A gripper lifts capped vials out of a crowded rack with two hinged jaws. This jaw must take the cap at two places, so that it cannot slip sideways; the jaw opposite touches it at one.

Datum: the gripper's axis and the plane just under the cap; y towards this jaw, x across it; mm.
- Cap: 11 across, 5.5 high; neck at most 8.6.
- Hinge pin: 2 across, along x, at y 6.8, z 19.7, between cheeks 11.3 apart.
- Spring: 1.8 N downward at y 11.8, seat at z 22, inside 3.6.
- Opener: a 3 mm plunger on the axis, end at z 22, moves down 0.8. The jaw must then clear the cap.
- Neighbouring caps begin at x ±9; the rack's surface lies 7 below the datum.
- Dry running; 3,000 a year.

The jaw hinges dry on a steel pin, so I mould it in acetal, which slides well and springs back.

It is a two-armed lever. The plunger presses 5.3 mm inside the hinge and the spring 5 mm outside it. A 0.8 mm stroke turns the jaw about 9°, which carries the toes from 3.6 mm to 6.7 mm from the axis, 1.2 mm clear of the cap.

Two toes stand 1.55 to 3.7 mm to each side and hook under the cap. Above them two pads touch its round side, and so centre it. The finger is 2.5 mm thick, with a window between its legs. The cap bulges into that window; a solid finger would strike it first.

At 13 mm overall width, the finger leaves 2.5 mm to the caps on either side. A hub 11 mm long fills the space between the cheeks and keeps the jaw from rocking. A peg of 2.9 mm locates the spring.

The model, in CadQuery:

```python
"""Fork jaw. The plane just under the cap is at z 125.5; x and y are the brief's."""

import math
import cadquery as cq

PIVOT_Y = 6.8
PIVOT_Z = 145.2
JAW_TOP = 147.5
JAW_HUB = 5.5
SPRING_Y = 11.8
FINGER_Z = 120
TOE_Z = 125.5
TOE_R = 3.9
FINGER_T = 2.5
FORK_HALF = 6.5
PAD_TOP = 131.5
FORK_PAD = 3.6


def lean(height, draft):
    return abs(height) * math.tan(math.radians(draft))


def jaw_head():
    """Hub, lever under the plunger, and tail under the spring, for a jaw at +y"""
    lever = (
        cq.Workplane("YZ")
        .polyline([(0.8, JAW_TOP), (SPRING_Y + 2.3, JAW_TOP), (SPRING_Y + 2.3, JAW_TOP - 1.8), (PIVOT_Y, JAW_TOP - 2.6), (0.8, JAW_TOP - 1.6)])
        .close()
        .extrude(1.5, both=True)
    )
    hub_end = 2.2 - lean(JAW_HUB, 1)
    hub = (
        cq.Workplane("XY", origin=(0, PIVOT_Y, PIVOT_Z))
        .polyline([(-JAW_HUB, 0), (-JAW_HUB, hub_end), (0, 2.2), (JAW_HUB, hub_end), (JAW_HUB, 0)])
        .close()
        .revolve(360, (0, 0, 0), (1, 0, 0))
    )
    spring_boss = cq.Workplane("XY", origin=(0, SPRING_Y, JAW_TOP)).circle(2.9 / 2).extrude(1.5, taper=5)
    return lever.union(hub).union(spring_boss)


def jaw_bore():
    return cq.Workplane("YZ", origin=(0, PIVOT_Y, PIVOT_Z)).circle(2.2 / 2).extrude(JAW_HUB, both=True)


inner = PIVOT_Y - FINGER_T
finger = [(5, PIVOT_Z), (5, 141.5), (FORK_HALF, 141.5), (FORK_HALF - 0.4, 124), (5.3, FINGER_Z), (3.3, FINGER_Z), (1.5, TOE_Z - 2.7), (1.5, TOE_Z), (3.7, TOE_Z), (3.7, 134.5), (2.6, 136), (2.6, 139)]
fork = (
    cq.Workplane("XZ", origin=(0, PIVOT_Y, 0))
    .polyline(finger + [(-x, z) for x, z in finger[::-1]])
    .close()
    .extrude(FINGER_T)
)

toe_x = (1.55 + 3.7) / 2
toe_z = TOE_Z - (2.6 + 0.05) / 2
toe_pads = (
    cq.Workplane("XZ", origin=(0, inner, 0))
    .pushPoints([(-toe_x, toe_z), (toe_x, toe_z)])
    .rect(3.7 - 1.55, 2.6 - 0.05)
    .extrude(inner - (TOE_R - 0.3), taper=3)
)

fork_pad = (
    cq.Workplane("YZ", origin=(3.75, 0, 0))
    .polyline([(inner, TOE_Z + 0.1), (FORK_PAD, TOE_Z + 0.1), (FORK_PAD + 0.1, PAD_TOP), (inner, PAD_TOP + 1.5)])
    .close()
    .extrude(6 - 3.75)
)

result = (
    jaw_head()
    .union(fork)
    .union(toe_pads)
    .union(fork_pad)
    .union(fork_pad.mirror("YZ"))
    .cut(jaw_bore())
)
```
